Design the guard that stops a robot's drive tyre throwing dirt onto the electronics around it. The tyre is 160 mm in diameter and 40 mm wide, its axle lies 49 mm above the chassis floor plate, and the suspension moves it 7.4 mm up and down. The floor plate is cut away to 86 mm ahead of and behind the axle; beyond that it has an M4 thread at 104 mm each way, 0.5 mm inboard of the tyre's centreline. A swinging plate passes 6 mm inboard of the tyre, a fixed cable duct runs 3 mm inboard of it from 108 mm above the floor plate upward, and the body's side lies 4 mm outboard low down, 2.5 mm at the top of the wheel. The cover closes 145 mm above the floor plate. There is no load but grit and the odd stone, and 600 are wanted each year.

The guard is one strip of 1.5 mm DC01 sheet, laser-cut, with two feet bent on the brake and the arch rolled afterwards, then powder coated. It needs no tool of its own.

Its inner radius is 90 mm round the axle's middle position. That leaves 10 mm to the tyre at rest and 2.6 mm when the wheel is fully up, while the top ends 140.5 mm above the floor plate, under the cover. Below the axle the legs run straight down, then turn outward into 22 mm feet on the floor plate, clear of the cut-out's edge. The width is 43 mm, so it overlaps the tyre by 2 mm inboard and 1 mm outboard, and still clears the swinging plate, the cable duct (by 1 mm) and the body's side. The holes are 5.5 mm for M4 screws, so each foot can shift 0.75 mm either way to take up the error of the rolled arch. The wheel goes on later, so there is no tyre yet to set the arch by: centre the screws in their holes.

The part in build123d (millimetres):

```python
"""Mudguard. Lines the wheel arch, and keeps what the tyre throws off the electrics.

z = 0 is the ground, 31 below the top of the floor plate; the axle lies above the origin, along x.
"""

import math
from build123d import *

CLEAR = {3: 3.4, 4: 4.5, 5: 5.5, 6: 6.6, 8: 9}  # clearance holes, ISO 273 medium
FLOOR_Z, FLOOR_T = 25, 6
BED_Z = FLOOR_Z + FLOOR_T
WHEEL_D = 160
AXLE_Z = WHEEL_D / 2
MUDGUARD_W = 43
MUDGUARD_R = 90
MUDGUARD_T = 1.5
MUDGUARD_FOOT = 22
MUDGUARD_SCREW_Y = 104
DOWN = (Align.CENTER, Align.CENTER, Align.MAX)


def sin(angle):
    return math.sin(math.radians(angle))


def cos(angle):
    return math.cos(math.radians(angle))


def circle_of(diameter, count, start=0, at=(0, 0)):
    return [(at[0] + diameter / 2 * cos(start + 360 * k / count), at[1] + diameter / 2 * sin(start + 360 * k / count)) for k in range(count)]


def pair_of(pitch, angle=0, at=(0, 0)):
    return circle_of(pitch, 2, angle, at)


def rounded(corners):
    """A polygon through (x, y) or (x, y, corner radius)."""
    with BuildSketch() as sketch:
        points = [c[:2] for c in corners]
        turns_left = sum(a[0] * b[1] - a[1] * b[0] for a, b in zip(points, points[1:] + points[:1])) > 0
        Polygon(*(points if turns_left else points[::-1]), align=None)
        for x, y, radius in (c for c in corners if len(c) == 3 and c[2]):
            fillet(sketch.vertices().sort_by_distance((x, y, 0))[0], radius)
    return sketch.sketch


def bent_section(path, thickness, radius):
    """The section of a bent strip: the path is one face, and the metal lies to its left."""
    ways = [(Vector(b) - Vector(a)).normalized() for a, b in zip(path, path[1:])]
    near, far = [], []
    for point, before, after in zip(path, ways[:1] + ways, ways + ways[-1:]):
        shift = Vector(0, 0, 1).cross(before + after) * (thickness / (1 + before.dot(after)))
        turn = before.cross(after).Z
        near.append((*point, 0 if abs(turn) < 1e-6 else radius + thickness * (turn > 0)))
        far.append((point[0] + shift.X, point[1] + shift.Y, 0 if abs(turn) < 1e-6 else radius + thickness * (turn < 0)))
    return rounded(near + far[::-1])


def bores(places, diameter, depth):
    """Holes in the part at hand, each down the z of its place."""
    with Locations(*places):
        Cylinder(diameter / 2, depth, align=DOWN, mode=Mode.SUBTRACT)


def at_height(points, z):
    return [(x, y, z) for x, y in points]


MUDGUARD_LEG = [(MUDGUARD_R, AXLE_Z), (MUDGUARD_R, BED_Z), (MUDGUARD_R + MUDGUARD_FOOT, BED_Z)]


def mudguard_section():
    """An arch round the tyre, on two feet; seen from the side."""
    leg = bent_section(MUDGUARD_LEG, MUDGUARD_T, MUDGUARD_T)
    with BuildSketch() as section:
        with Locations((0, AXLE_Z)):
            Circle(MUDGUARD_R + MUDGUARD_T)
            Circle(MUDGUARD_R, mode=Mode.SUBTRACT)
        split(bisect_by=Plane.XZ.offset(-AXLE_Z), keep=Keep.BOTTOM)
        add(leg)
        mirror(leg, about=Plane.YZ)
    return section.sketch


with BuildPart() as mudguard:
    extrude(Plane.YZ * mudguard_section(), MUDGUARD_W / 2, both=True)
    bores(at_height(pair_of(2 * MUDGUARD_SCREW_Y, 90), BED_Z + MUDGUARD_T), CLEAR[5], MUDGUARD_T)

result = mudguard.part
```
